All cables and hoses of a robot arm plug into this panel at the rear of its base. Positions are (height above floor, sideways from the middle), in mm.

- Box face: heights 10 to 150, 318 wide at the bottom and 311 at the top, upper corners of radius 6; M5 threads at heights 17 and 143, at 148, -17 and -148. A gasket lies between.
- Two latched power and signal housings at (82, 88) and (82, 27): cut-out 86 x 35, M4 on 103 x 32.
- Battery access at (82, -18): 80 x 33 clear, cover on M3 at 88 x 30.
- User socket M20 at (112, -72).
- Spare Ø30 opening at (59, -72), cover on two M3 at Ø42. A circuit board hangs behind it on M3 at 54 x 62.
- Air fittings M12 at (108, -118), (75, -118), (42, -118).
- Protective earth, M5, at (50, 128).
- Blank strip at (78, -135), on two M3 at heights 45 and 111.
- Pulled and pushed by hand. Oily mist.
- 500 a year.

The panel is mostly holes in a flat sheet, so it is laser cut from S235. Thickness follows from the threads: the latched housings are held by M4 screws, and 4 mm gives them one diameter of thread without nuts inside the box. It also keeps the plate stiff when plugs are pulled.

The finish is nickel. Paint would insulate the earth terminal and the metal housings, while nickel conducts and resists the mist.

Cut-outs have slight play: 20.5 mm for the M20 socket and 12.5 mm for the M12 fittings. The plate is 139 x 310 mm. The box narrows upward, so from height 125 up a plate 312 wide would overhang it, by as much as 0.6 mm a side near the top; 310 keeps within the box face. The gasket's designer is asked to cut the gasket 310 wide too. The plate's outer edge is broken by 0.3 mm, which is not drawn, because hands reach for the plugs.

Two further M3 threads at the far side hold a blank strip.

CAD program (OpenSCAD, mm):

```openscad
// Connector plate. X is the height above the floor; Y is sideways from the middle, plus to the left as one faces the panel; Z points out of the box, from the plate's back.

$fn = 96;

BOX_W = 314;
BOX_Z0 = 10;
BOX_Z1 = 150;
PLATE_T = 4;

// size 16B bulkhead housings
MAIN_SOCKETS_Y = [88, 27];
MAIN_SOCKET_Z = 82;
MAIN_SOCKET_HOLES = [103, 32];

// height, sideways
HATCH = [82, -18];
USER_SOCKET = [112, -72];
ROUND_BLANK = [59, -72];
STRIP_BLANK = [78, -135];

HATCH_OPENING = [80, 33];
HATCH_OPENING_R = 2;
ROUND_OPENING = 30;
AIR_INLETS = [[108, -118], [75, -118], [42, -118]];
BOARD_HOLES = [54, 62];

CLEARANCE_3 = 3.4;
CLEARANCE_5 = 5.5;

function ring(pcd, count, start = 0, at = [0, 0]) =
    [for (k = [0 : count - 1])
        let (angle = start + 360 * k / count)
        at + pcd / 2 * [cos(angle), sin(angle)]];

function corners(size, at = [0, 0]) =
    [for (s = [[1, 1], [-1, 1], [-1, -1], [1, -1]])
        at + [s[0] * size[0] / 2, s[1] * size[1] / 2]];

PANEL_SCREWS = [for (z = [BOX_Z0 + 7, BOX_Z1 - 7], y = [-148, -17, 148]) [z, y]];
SOCKET_SCREWS = [for (y = MAIN_SOCKETS_Y, p = corners(MAIN_SOCKET_HOLES, [MAIN_SOCKET_Z, y])) p];
EARTH_STUD = [50, 128];
HATCH_SCREWS = corners([88, 30], HATCH);
ROUND_SCREWS = ring(42, 2, 90, ROUND_BLANK);
STRIP_SCREWS = ring(66, 2, 0, STRIP_BLANK);

module rounded_rectangle(size, r) {
    offset(r = r)
        square([size[0] - 2 * r, size[1] - 2 * r], center = true);
}

// Round holes in the plate's outline
module pierce(points, d) {
    for (p = points)
        translate(p)
            circle(d = d);
}

module panel_outline() {
    translate([(BOX_Z0 + BOX_Z1) / 2, 0])
        rounded_rectangle([BOX_Z1 - BOX_Z0 - 1, BOX_W - 4], 5);  // keeps within the box, which narrows upward
}

module connector_plate_blank() {
    difference() {
        panel_outline();
        for (y = MAIN_SOCKETS_Y)
            translate([MAIN_SOCKET_Z, y])
                rounded_rectangle([86, 35], 2);  // cut-out of a size 16B housing
        translate(HATCH)
            rounded_rectangle(HATCH_OPENING, HATCH_OPENING_R);
        pierce([USER_SOCKET], 20.5);
        pierce([ROUND_BLANK], ROUND_OPENING);
        pierce(AIR_INLETS, 12.5);
        pierce(concat(PANEL_SCREWS, [EARTH_STUD]), CLEARANCE_5);
        pierce(corners(BOARD_HOLES, ROUND_BLANK), CLEARANCE_3);
    }
}

linear_extrude(height = PLATE_T)
    difference() {
        connector_plate_blank();
        // Threads, open through the plate
        pierce(SOCKET_SCREWS, 4);
        pierce(concat(HATCH_SCREWS, ROUND_SCREWS, STRIP_SCREWS), 3);
    }
```
